Please draw the mount between a rotary air actuator and its post. Datum: the actuator's axis at its lowest setting. The actuator's back is flat and has two M8 threads, 14 mm deep, on the vertical line through the axis, one 25 mm above it and one 70 below. The post is a 40 mm square tube behind the mount, with its middle 28 mm outward from that line and its top 15 mm above the axis.

Cases come in heights that differ by up to 30 mm, and the actuator must follow upward by hand, with a key from behind. It weighs 2 kg and its torque is 7 Nm about the axis, which is horizontal. If its blade jams, that pushes sideways with 78 N, up to 400 mm in front of the mount. Dry hall. We need 60 a year.

The height setting decides the shape: two upright slots, 9 mm wide with 30 mm of travel, let both M8 screws follow the actuator from its lowest place. The torque pushes the screws sideways, 7 Nm / 95 mm = 74 N each, so the slots' flanks carry it even if the clamping slips. Only the weight relies on friction.

The plate is 6 mm S235, laser-cut, welded to the post and painted. An M8 x 16 screw then has 10 mm left for the actuator's thread. A jammed blade bends it along the slots, where 77 mm of height remains, with 78 × 400 Nmm: 67 MPa.

It is 70 mm wide, from 22 mm inside the screw line to the post's outer face, and 155 high, which leaves about 10 mm of metal beyond the slots' ends. The slots pass the post's side at 3.5 mm, and the screw heads clear it by 1.5, so the weld on that side is left out along the lower slot. Corners are rounded to 5 mm.

The part in build123d (millimetres):

```python
"""Spreader plate."""

from build123d import *

Z = Vector(0, 0, 1)
CLEAR = {3: 3.4, 4: 4.5, 5: 5.5, 6: 6.6, 8: 9, 10: 11, 12: 13.5, 16: 17.5}


def grid(xs, ys, z=0):
    return [(x, y, z) for x in xs for y in ys]


def slab(width, height, radius, z0, z1, centre=(0, 0), mode=Mode.ADD):
    """A rounded rectangle from z0 to z1."""
    with BuildSketch(Plane.XY.offset(z0), mode=Mode.PRIVATE) as section:
        with Locations(centre):
            RectangleRounded(width, height, radius)
    extrude(section.sketch, z1 - z0, dir=Z, mode=mode)


def slots(centres, travel, width, z0, z1, rotation=0):
    """Slots along X, or turned from it, cut from z0 to z1."""
    with BuildSketch(Plane.XY.offset(z0), mode=Mode.PRIVATE) as section:
        with Locations(*centres):
            SlotCenterToCenter(travel, width, rotation=rotation)
    extrude(section.sketch, z1 - z0, dir=Z, mode=Mode.SUBTRACT)


CASE_SETTING = (30, 20, 30)  # slots: each way along, inward on each side, upward
SWIVEL_T = 50
SWIVEL_BOLTS = grid((0,), (-70, 25), -SWIVEL_T)
SPREADER_PLATE_T = 6

rise = CASE_SETTING[2]
with BuildPart() as plate:
    slab(70, 125 + rise, 5, -SPREADER_PLATE_T / 2, SPREADER_PLATE_T / 2, (13, (rise - 45) / 2))
    slots([(x, y + rise / 2) for x, y, _ in SWIVEL_BOLTS], rise, CLEAR[8], -SPREADER_PLATE_T, SPREADER_PLATE_T, 90)

result = plate.part
```
